A children's marker comes with a toy, 200,000 a year. This part is the body the child holds, and it encloses the ink. Its open mouth is the datum.

- Ink reservoir: a fibre rod 5.4 mm across that reaches 48 mm behind the mouth. It must not slide further back when the nib is pressed on paper.
- Nose: a plug 7.1 mm across and 3 mm long, with a step of 7.5 mm over the last 1.2 mm before the mouth. It is spun in, and the step melts to make the joint.
- The closed cap stands against the mouth's end face, and is 9.7 mm across there.
- No ink solvent may escape through the body in six months' storage.
- Body no longer than 60 mm behind the mouth. It must survive drops from a table.

A vessel that must stay tight is best made without a second joint, so the barrel is one moulding, closed at the tail. I choose polypropylene: it resists marker ink, and it welds to a nose of the same plastic.

It is 52 mm long with a 1 mm wall throughout. The mouth is 9.1 mm outside, just under the cap's 9.7, and 7.1 mm inside. That bore stays straight for 3 mm, so the plug fits and the step has 0.2 mm a side to melt.

From there inside and outside taper together, to 7.8 mm outside near the tail. The taper lets the long core come out, and still leaves 0.2 mm a side round the reservoir at its narrow end. The tail closes in a dome, which stops the reservoir when the nib is pressed.

The gate is in the middle of the tail. The melt then runs evenly down all sides of the slender core and doesn't push it over. The barrel is stripped off the core, as nothing inside is undercut.

The part in CadQuery (millimetres):

```python
"""Marker barrel."""

import cadquery as cq

BARREL_L, BARREL_R, TAIL_R, MARKER_WALL = 52, 4.55, 3.9, 1.0
PLUG_L = 3


def barrel_body(wall=0.0):
    side = cq.Vector(TAIL_R - BARREL_R, 1.5 * TAIL_R - BARREL_L + PLUG_L).normalized()
    return (
        cq.Workplane("XZ")
        .moveTo(0, 0)
        .lineTo(BARREL_R - wall, 0)
        .lineTo(BARREL_R - wall, -PLUG_L)
        .lineTo(TAIL_R - wall, 1.5 * TAIL_R - BARREL_L)
        .spline(
            [(0, wall - BARREL_L)],
            tangents=[side * 1.5, cq.Vector(-0.9, 0)],
            scale=False,
            includeCurrent=True,
        )
        .close()
        .revolve(360, (0, 0), (0, 1))
    )


barrel = barrel_body().cut(barrel_body(MARKER_WALL))

result = barrel
```
